A ring transformer measures the current in each phase of a 12 kV breaker. Its wound core is finished: bore 78, outside 114, width 40 mm, about 1.3 kg. Give it a body that protects it and mounts it on the inside of the tank wall.

Take the wall and the bushing's axis as datums. The bushing's insulated stub, 64 mm thick, passes through the ring. Two M6 × 20 weld studs stand 74 mm above and below the axis, each with a collar 13 × 0.8 at its foot. The next phase is 135 mm to the side.

Two terminal pins, 3 mm thick and 18 long, must point outward 55° above the horizontal, 10 apart and 17 from the wall, with at least 8 mm free for soldering. Their inner ends are soldered to the winding, and sit 2 mm deep in two holes in its outside. The tank is evacuated once, then holds dry gas. The breaker's shocks come 10,000 times. Make 4,500 a year.

The winding needs support on every turn and no trapped air, so epoxy is cast round it under vacuum. The same pour holds the pins and forms the feet.

The resin is 4 mm thick on all sides of the wound core, less the draft on its bore and rim. That makes a ring 48 wide, with 70 bore and 122 outside at the wall: 3 mm clear of the stub all round, and 13 mm from the next phase's ring.

Two lugs reach the studs. They are 10 mm thick, so that washer, spring washer and nut, 8.4 together, still fit on a 20 mm stud. Their 7.5 mm holes allow for the scatter of welded studs, and recesses 14 wide and 1 deep clear the collars, so the case lies flat on the wall with each stud up to 0.5 mm off its place. The pins stand 12.5 mm out of the rim. The edges of the face toward the tank are rounded to 3 mm.

A straight bore and rim, 48 mm deep, would bind in a rigid mould. So the mould parts on the wall's face, and the bore, the rim, the lugs and their stud holes all have 1° of draft away from there. Taken off the resin, that is at most 0.8 mm over the 48 mm width, and leaves 3.2 mm or more round the wound core. At its far face the ring has 71.7 bore and 120.3 outside. The pins lie across the mould's way, so they sit in a slide that is drawn out along them first.

The part in build123d (millimetres):

```python
"""Phase CT case."""

import math
from build123d import *

def polar(r, angle):
    return Vector(r * math.cos(math.radians(angle)), r * math.sin(math.radians(angle)))


def heading(v):
    return math.degrees(math.atan2(v.Y, v.X))


def asind(x):
    return math.degrees(math.asin(x))


STUD_HOLE = {5: 6, 6: 7.5, 8: 9.5}  # with room for a weld stud's scatter
STUD_RECESS = 14
CT_CASE, CT_COIL, CT_CORE = (70, 122, 48), (78, 114, 40), (84, 108, 34)  # bore, outside, width
CT_LUG, CT_LUG_T = 74, 10
CT_PIN_D = 3
CT_PIN_L = 18
CT_PIN_SPAN = 10
CT_PIN_ANGLE = 55
CT_PIN_Z = 17
DRAFT = 1  # degrees, away from the mould's parting on the wall's face
LOW = (Align.CENTER, Align.CENTER, Align.MIN)
CUT = Mode.SUBTRACT


def corners(w, h):
    return [Vector(s * w / 2, t * h / 2) for s in (-1, 1) for t in (-1, 1)]


def pair(at, span):
    return [at + Vector(s * span / 2, 0) for s in (-1, 1)]


def arm(p, r1, q, r2):
    """Adds two circles and their tangents to the open sketch."""
    p, q = Vector(p), Vector(q)
    way, lean = heading(q - p), 90 - asind((r1 - r2) / (q - p).length)
    a, b, c, d = p + polar(r1, way - lean), q + polar(r2, way - lean), q + polar(r2, way + lean), p + polar(r1, way + lean)
    add(Face(Wire([Edge.make_line(a, b), Edge.make_three_point_arc(b, q + polar(r2, way), c), Edge.make_line(c, d), Edge.make_three_point_arc(d, p - polar(r1, way), a)])))


def bore(d, z0, z1, *places):
    """Drills along z in the open part."""
    with Locations(*[Vector(p) + Vector(0, 0, min(z0, z1)) for p in places or [(0, 0)]]):
        Cylinder(d / 2, abs(z1 - z0), align=LOW, mode=CUT)


def make_ct_ring(size, span):
    """A ring of rectangular section; with a span it runs round all three phases."""
    inside, outside, width = size
    with BuildPart() as ring:
        with BuildSketch(Plane.XY.offset((CT_CASE[2] - width) / 2)):
            for d, mode in ((outside, Mode.ADD), (inside, CUT)):
                if span:
                    SlotCenterToCenter(span, d, mode=mode)
                else:
                    Circle(d / 2, mode=mode)
        extrude(amount=width)
    return ring.part


def ct_pins(span, r):
    """The places of the two terminals at a radius, their z outward."""
    middle = Pos(span / 2, 0, CT_PIN_Z) * Rot(0, 0, CT_PIN_ANGLE) * Plane.YZ.offset(r).location
    return [middle * Pos(p) for p in pair(Vector(), CT_PIN_SPAN)]


def ct_lugs(span):
    return corners(span / 2, 2 * CT_LUG) if span else [Vector(0, -CT_LUG), Vector(0, CT_LUG)]


span = 0
lean = math.tan(math.radians(DRAFT))
inside, outside, width = CT_CASE

with BuildPart() as case:
    with BuildSketch(Plane.XZ):  # the ring's section, which narrows away from the wall
        Polygon((inside / 2, 0), (outside / 2, 0), (outside / 2 - width * lean, width), (inside / 2 + width * lean, width), align=None)
    revolve(axis=Axis.Z)
    with BuildSketch():
        for lug in ct_lugs(span):
            arm((lug.X, lug.Y * 0.72), 15, lug, 10)
    extrude(amount=CT_LUG_T, taper=DRAFT)
    with Locations(*ct_lugs(span)):
        Cone(STUD_HOLE[6] / 2, STUD_HOLE[6] / 2 + 2 * CT_LUG_T * lean, 2 * CT_LUG_T, align=LOW, mode=CUT)
    fillet(case.edges().group_by(Axis.Z)[-1], 3)
    add(make_ct_ring(CT_COIL, span), mode=CUT)
    bore(STUD_RECESS, 0, 1, *ct_lugs(span))
    with Locations(*ct_pins(span, CT_CORE[1] / 2 - 1)):
        Cylinder(CT_PIN_D / 2, 2 * CT_PIN_L, align=LOW, mode=CUT)

result = case.part
```
